Within the foot gearbox of a toy robot, one gear takes the drive from a 10-tooth nylon pinion, steps it down 3.6:1, and passes it to two 42-tooth nylon idlers, one for each wheel axle. All teeth are module 0.5; the pinion has a profile shift of +0.3 and the idlers −0.3. The axes lie 11.5 mm from the pinion and 13.5 mm from each idler. The gear turns on a fixed 2 mm steel pin between two bosses 7.6 mm apart. From the first boss, the idlers' teeth lie at 0.45 to 3.95 mm and the pinion's at 3.95 to 6.65 mm. It runs greased at about 320 rpm; a blocked wheel loads it with 61 mN m, which may all go to one idler. 200,000 a year.

The centre distances and the ratio fix the teeth: 36 for the wheel, since 0.5 × (10 + 36)/2 = 11.5 mm, and 12 for the pinion, since 0.5 × (12 + 42)/2 = 13.5 mm. The wheel is shifted by −0.3 and the pinion by +0.3 to suit their partners, and the plus shift also keeps the 12 teeth from being undercut.

Both sets are moulded in one piece, so no joint has to carry the torque. Acetal runs well against nylon and on steel.

The load settles the widths. At the wheel's 9 mm radius 61 mN m is 6.8 N, for which 2 mm is enough. At the pinion's 3 mm radius it is 20 N. The pinion is 3.9 mm wide and covers the idler's full 3.5 mm, which keeps its roots near 36 MPa; acetal yields at some 60 MPa.

The 2.12 mm bore leaves over 1.4 mm under the pinion's teeth. Short 3.8 mm hubs make it 7.3 mm long, with 0.15 mm of float at each end.

CAD program (CadQuery, mm):

```python
"""Third gear, on the x axis. The first boss's face is at x = 12.95, and distances from it run toward -x."""

import math
import cadquery as cq

MODULE, SHIFT, BACKLASH = 0.5, 0.3, 0.06
THIRD_TEETH = 36
THIRD_PINION = 12
PIN_D = 2
HUB_D = 3.8
RUNNING_BORE = PIN_D + 0.12
THIRD_X = (5.5, 6.7, 8.7, 12.6, 12.8)


def polar(r, degrees):
    return r * math.cos(math.radians(degrees)), r * math.sin(math.radians(degrees))


def gear_teeth(teeth, shift, start, end, module=MODULE, addendum=0.9):
    """An involute spur gear of 20 degrees, with a tooth on its first cross axis."""
    r, angle = module * teeth / 2, math.radians(20)
    base, tip, root = r * math.cos(angle), r + module * (addendum + shift), r - module * (1.25 - shift)
    middle = (base + tip) / 2

    def involute(a):
        return math.tan(a) - a

    def half(q):
        thickness = module * (math.pi / 2 + 2 * shift * math.tan(angle)) - BACKLASH
        return math.degrees(thickness / (2 * r) + involute(angle) - involute(math.acos(min(base / q, 1))))

    pitch = 360 / teeth
    profile = cq.Workplane("YZ", origin=(start, 0, 0)).moveTo(*polar(root, -half(root)))
    for a in (k * pitch for k in range(teeth)):
        profile = (
            profile.lineTo(*polar(base, a - half(base)))
            .threePointArc(polar(middle, a - half(middle)), polar(tip, a - half(tip)))
            .lineTo(*polar(tip, a + half(tip)))
            .threePointArc(polar(middle, a + half(middle)), polar(base, a + half(base)))
            .lineTo(*polar(root, a + half(root)))
            .lineTo(*polar(root, a + pitch - half(root)))
        )
    return profile.close().extrude(end - start)


x = THIRD_X

hub = cq.Workplane("YZ", origin=(x[0], 0, 0)).circle(HUB_D / 2).extrude(x[4] - x[0])
bore = cq.Workplane("YZ").circle(RUNNING_BORE / 2).extrude(15, both=True)

result = (
    gear_teeth(THIRD_TEETH, -SHIFT, x[1], x[2])
    .union(gear_teeth(THIRD_PINION, SHIFT, x[2], x[3]))
    .union(hub)
    .cut(bore)
)
```
